On each side of a ball-handling unit, a sprung carrier with two driven wheels swings up by 30 degrees when a ball comes in. This part is its pivot mount on a flat 3 mm aluminium deck. Taking the carrier's mid-plane and the pivot axis as datum, the axis lies 23 mm above the deck, on a 7.94 mm pin, between two plastic bush faces 86.4 mm apart. The deck has M6 clearance holes 25 mm behind the axis at ±59 mm and 40 mm ahead at ±26 mm. The carrier's cheeks, centred at ±49 mm, land on 8 × 16 × 6 mm rubber pads 40 mm ahead and 25 mm behind. A tension spring hooks on 40 mm ahead, 60.5 mm toward the unit's middle, over a 12 mm hole in the deck, and pulls with 11 to 36 N. The pin carries up to 50 N. Left and right units mirror each other; the yearly need is 100 in all.

The loads are small, so position matters more than strength. One blank of 3 mm 5052 sheet, lasered and folded twice, gives a base and two upright ears. The 8 mm pin holes are reamed in line after bending, because two folds won't hold them true.

The ears' outer faces are 85.8 mm apart, which leaves 0.3 mm of play at each bush. Four wings reach out to ±69 mm. They carry the rubber pads, so the end stops sit on the same part as the pivot. The base between the ears is cut open.

The spring's hook goes down through one 3.1 mm hole and up through its neighbour, 6.6 mm away, so no separate anchor is needed. These holes are on both sides, though each saddle uses one pair. That makes a single part fit left and right.

CAD program (CadQuery, mm):

```python
"""Saddle. x = 0 is the carrier's mid-plane, y runs rearward and z up; the pivot axis lies at y = 108, z = 218, and the deck's top at z = 195."""

import cadquery as cq

SIDES = RIGHT, LEFT = 1, -1
SHEET = 3.04
BEND = 4  # inside radius of every bend
FOLD = BEND + SHEET
CLEAR = {3: 3.4, 4: 4.5, 6: 6.6, 8: 9, 10: 11}
PIN_HOLE = 8
END_PLAY = 0.3
BUSH_FLANGE = 4.3
DECK_Z = 195
WHEEL_US = (54, 146.5)
CARRIER_U = WHEEL_US[1]
CARRIER_HALF = 47.5
PIVOT_V = 108
PIVOT_Z = 218
SADDLE_HALF, SADDLE_WING, SADDLE_VS, SADDLE_Z = CARRIER_HALF - BUSH_FLANGE - END_PLAY, 69, (58, 78, 124, 142), DECK_Z + SHEET
SADDLE_BOLTS = [(way * u, v) for way in SIDES for u, v in ((59, 133), (26, 68))]
ANCHOR_U = 86
ANCHOR_V = 68


v0, v1, v2, v3 = SADDLE_VS
root, ear = SADDLE_HALF - FOLD, (PIVOT_V - 24, PIVOT_V + 12)

# the spring hooks down through one hole and up through the other
deck = (
    cq.Workplane("XY", origin=(0, 0, DECK_Z))
    .polyline([
        (0, v0), (SADDLE_WING, v0), (SADDLE_WING, v1), (root - 3, v1),
        (root - 3, ear[0]), (root, ear[0]), (root, ear[1]), (root - 3, ear[1]),
        (root - 3, v2), (SADDLE_WING, v2), (SADDLE_WING, v3), (0, v3),
    ])
    .close()
    .extrude(SHEET)
    .edges("|Z and >X")
    .fillet(4)
    .pushPoints([(CARRIER_U - ANCHOR_U, ANCHOR_V + way * 3.3) for way in SIDES])
    .circle(3.1 / 2)
    .cutBlind(SHEET)
)

bend = (
    cq.Workplane("YZ", origin=(root, 0, SADDLE_Z + BEND))
    .polyline([(ear[0], -FOLD), (ear[1], -FOLD), (ear[1], -BEND), (ear[0], -BEND)])
    .close()
    .revolve(90, (0, 0), (-1, 0))
)

lug = (
    cq.Workplane("YZ", origin=(SADDLE_HALF - SHEET, 0, 0))
    .polyline([
        (ear[0], SADDLE_Z + BEND), (ear[1], SADDLE_Z + BEND), (ear[1], PIVOT_Z + 11),
        (PIVOT_V - 9, PIVOT_Z + 11), (ear[0], PIVOT_Z - 2),
    ])
    .close()
    .moveTo(PIVOT_V, PIVOT_Z)
    .circle(PIN_HOLE / 2)
    .extrude(SHEET)
)
for y, radius in ((ear[1], 9), (PIVOT_V - 9, 6)):
    corner = (SADDLE_HALF - SHEET / 2, y, PIVOT_Z + 11)
    lug = lug.edges("|X").edges(cq.selectors.NearestToPointSelector(corner)).fillet(radius)

bolt_holes = (
    cq.Workplane("XY", origin=(0, 0, DECK_Z))
    .pushPoints(SADDLE_BOLTS)
    .circle(CLEAR[6] / 2)
    .extrude(SHEET)
)

window = (
    cq.Workplane("XY", origin=(0, 0, DECK_Z))
    .moveTo(0, (v1 + 2 + v2 + 8) / 2)
    .rect(44, v2 + 8 - (v1 + 2))
    .extrude(SHEET)
    .edges("|Z")
    .fillet(6)
)

saddle = (
    deck.union(bend)
    .union(lug)
    .mirror("YZ", union=True)
    .cut(bolt_holes)
    .cut(window)
    .clean()
)

result = saddle
```
